Design the removable rear door of a mower's battery box, which also carries an emergency stop, a key switch and a tilt lamp, all standard 22 mm devices reaching 42 mm behind its outer face. The opening is 648 mm wide; its top is 212 mm above the lower row of fixings. Six M6 nuts hold the door: three in each row, at the middle and 300 mm either side, with the rows 224 mm apart. Seen from the rear, lead-acid batteries that need ventilation fill the left half, 70 mm behind the door, and a control board stands on the right. The stop must be easy to hit with a gloved hand. Outdoor use, 300 a year.

This door has no shape to hold but flatness, so it is a laser-cut plate of 2 mm DC01, 696 × 248 mm, with corners of 10 mm radius. It laps the opening by 24 mm at the sides and top. Bare DC01 would rust outdoors, so the door is painted.

The stop sits in the middle, 150 mm above the lower row. That puts it on the line between the two middle screws, where the plate gives little when struck. Key switch and lamp are 110 mm to either side, so a gloved hand can hit the stop without catching them. The holes are 22.3 mm.

Ten upright slots, 150 × 6 mm, ventilate the batteries. They are all on the battery side, so splashes that enter stay away from the control board.

Six 6.6 mm holes match the nuts. With those screws out, the door comes away with its devices and bares the batteries.

The part in CadQuery (millimetres):

```python
"""Control panel. Seen from the rear, x points left from the door's middle; z = 340 is the lower row of fixings, and y = 0 the outer face."""

import cadquery as cq

CLEAR = {3: 3.2, 4: 4.5, 5: 5.5, 6: 6.6, 8: 9, 10: 11, 12: 13.5, 16: 17.5}
SKIN_T = 2
BOX_Z = (328, 578)
DOOR_HALF, DOOR_Z, DOOR_LAP = 348, (BOX_Z[0], BOX_Z[1] - SKIN_T), 24
PANEL_Z, PANEL_HOLE = 490, 22.3  # IEC 60947 22 mm devices
PANEL_SCREWS = [(x, z) for z in (DOOR_Z[0] + DOOR_LAP / 2, DOOR_Z[1] - DOOR_LAP / 2) for x in (-300, 0, 300)]
PANEL_X = {"Stop button": 0, "Key switch": -110, "Tilt lamp": 110}

panel = (
    cq.Workplane("XZ")
    .moveTo(0, sum(DOOR_Z) / 2)
    .rect(2 * DOOR_HALF, DOOR_Z[1] - DOOR_Z[0])
    .extrude(SKIN_T)
    .edges("|Y")
    .fillet(10)
)
panel = (
    panel.pushPoints([(x, sum(DOOR_Z) / 2) for x in range(160, 310, 16)])
    .slot2D(150, 6, 90)  # vents, behind the battery and away from the board
    .cutBlind(SKIN_T)
    .pushPoints(PANEL_SCREWS)
    .circle(CLEAR[6] / 2)
    .cutBlind(SKIN_T)
    .pushPoints([(x, PANEL_Z) for x in PANEL_X.values()])
    .circle(PANEL_HOLE / 2)
    .cutBlind(SKIN_T)
)

result = panel
```
